A drone's folding arm is kept from flopping by friction: springs outside the hinge fork push through one cheek on the arm. This part passes that push on. Distances run outward from the cheek's inner face.

- Cheek: 6 mm thick, with a 10 x 10 mm window, corners R2.5, centred on the pivot.
- Arm: its friction washer, 16 mm across with a 5.2 mm bore, lies at -0.4.
- Pivot: a 4.96 mm pin runs through the window and needs its support here, with up to 0.9 kN across the pin.
- Springs: discs of 11 mm outside and 5.3 mm bore push inward with 1.8 kN. They must not touch the cheek, even after 0.3 mm of wear.
- The part must slide freely and must not turn with the arm.
- Spray mist and dust; 800 a year.

The part has to slide, resist turning and hold the pin, so it is a square block with a bore, milled from 6061-T6 and anodised. At 9.95 mm across it has 0.05 mm of play in the window, and its corners are rounded by 2.5 mm to follow the window's.

The length of 7 mm follows from the cheek. The block starts at -0.4 on the washer and ends at 6.6, so it stands 0.6 mm proud outside. The spring discs are wider than the block and overhang it; after 0.3 mm of wear they still clear the cheek by at least 0.3 mm.

The 5 mm bore carries the pin over the full length: 0.9 kN / (5 x 7 mm) = 26 MPa. A 0.3 mm chamfer round the inner face leads the block into the window. The remaining face presses the washer with about 29 MPa.

CAD program (OpenSCAD, mm):

```openscad
// Pressure pad. Slides in the cheek's window without turning, and carries the pivot there.
//
// z = 0 is the pad's inner face, which lies at -0.4 from the cheek's inner face; z runs outward.

$fn = 96;

PIVOT_D = 5;
PRESSURE_W = 10;
PRESSURE_CORNER = 2.5;
PRESSURE_L = 7;
PRESSURE_PLAY = 0.05;
PRESSURE_CHAMFER = 0.3;

eps = 0.01;

// Corner post, chamfered at its foot
module corner_post() {
    cylinder(h = PRESSURE_CHAMFER, r1 = PRESSURE_CORNER - PRESSURE_CHAMFER, r2 = PRESSURE_CORNER);
    translate([0, 0, PRESSURE_CHAMFER])
        cylinder(h = PRESSURE_L - PRESSURE_CHAMFER, r = PRESSURE_CORNER);
}

module pressure_block(play) {
    c = (PRESSURE_W - play) / 2 - PRESSURE_CORNER;
    hull()
        for (x = [-c, c], y = [-c, c])
            translate([x, y, 0])
                corner_post();
}

module pad() {
    difference() {
        pressure_block(PRESSURE_PLAY);
        translate([0, 0, -eps])
            cylinder(h = PRESSURE_L + 2 * eps, d = PIVOT_D);
    }
}

pad();
```
